- Two of these per robot, 120 a year, lie on opposite sides of one pinion and move a gripper's jaws equally.
- Datum: the pinion's axis; x along the slide toward the jaw.
- Pinion: module 0.5, 24 teeth, 20 degrees.
- Guide: a slot 8.08 mm wide and deep in an aluminium body, x -50 to 50. Its near wall is 5.46 mm from the pinion's axis. A lid closes it above.
- Travel: 4 mm inward and 6 mm outward from the middle position. A slot in the lid, 6.2 mm wide, x 25.25 to 40.75, is there to limit it.
- Jaw: fixed from below by two M3 screws at x 61 and 71, which reach 6 mm in.
- Load: 15 N in work and 21 N stalled, acting at finger pins up to 110 mm to the side.
- The pins may drop about 1.5 mm through play.
- Wiped with 70% ethanol, 10 to 40 °C.

The rack is gear, slide and jaw carrier in one, and its load sits far to the side. I mill it from stainless 303, which cuts cleanly at this tooth size and stands the ethanol.

The bar is 8 x 8 x 94 mm. Its 0.08 mm of play lets it roll by 0.08 / 8 = 0.01 rad, so pins 110 mm away drop about 1.1 mm, which the brief allows.

Stalled, the side load makes 21 N x 110 mm = 2.3 N m. The tail reaches 18 mm past the pinion, so 62 mm stays in the slot with the jaw fully open, and the slot's ends take 2.3 N m / 62 mm = 37 N. At the jaw screws the bending stress is 2,300 N mm / 81 mm³ = 28 MPa.

Teeth are cut only over 14 mm each way, as the mesh moves 6 mm at most.

An M3 thread at x 32 holds a screw with a 5.5 mm head. In the lid's 15.5 mm slot it allows just the 10 mm of travel. Both racks are the same part, one turned by 180 degrees.

CAD program (OpenSCAD, mm):

```openscad
// Gripper rack.

$fn = 96;
eps = 0.01;

GRIP_GEAR = [0.5, 24];  // module, teeth
BACKLASH = 0.08;
FINGER_X = 66;
JAW_W = 20;
RACK_SIDE = 8;
RACK_TAIL = -18;
GRIP_PITCH_R = GRIP_GEAR[0] * GRIP_GEAR[1] / 2;
RACK_Y = GRIP_PITCH_R - GRIP_GEAR[0] + RACK_SIDE / 2;
JAW_SCREWS = [-5, 5];
RACK_STOP = 32;
GRIP_GAPS = [-9:9];

// Half the width of a tooth gap at height y above the pitch line.
function half(m, y) = m * (PI / 4 + BACKLASH / 2) + y * tan(20);

module tooth_gap(m) {
    polygon([
        for (p = [[-1, -1.25], [1, -1.25], [1, 1.1], [-1, 1.1]])
            [p[0] * half(m, p[1] * m), p[1] * m]
    ]);
}

// A bar along x with its pitch line on y = 0, teeth toward +y and a gap at x = 0.
module rack(x0, x1, width, height, m, gaps) {
    linear_extrude(height)
        difference() {
            translate([x0, m - width])
                square([x1 - x0, width]);
            for (k = gaps)
                translate([k * PI * m, 0])
                    tooth_gap(m);
        }
}

difference() {
    rack(RACK_TAIL, FINGER_X + JAW_W / 2, RACK_SIDE, RACK_SIDE, GRIP_GEAR[0], GRIP_GAPS);
    for (x = [RACK_STOP, for (s = JAW_SCREWS) FINGER_X + s])
        translate([x, GRIP_PITCH_R - RACK_Y, -eps])
            cylinder(d = 3, h = RACK_SIDE + 2 * eps);
}
```
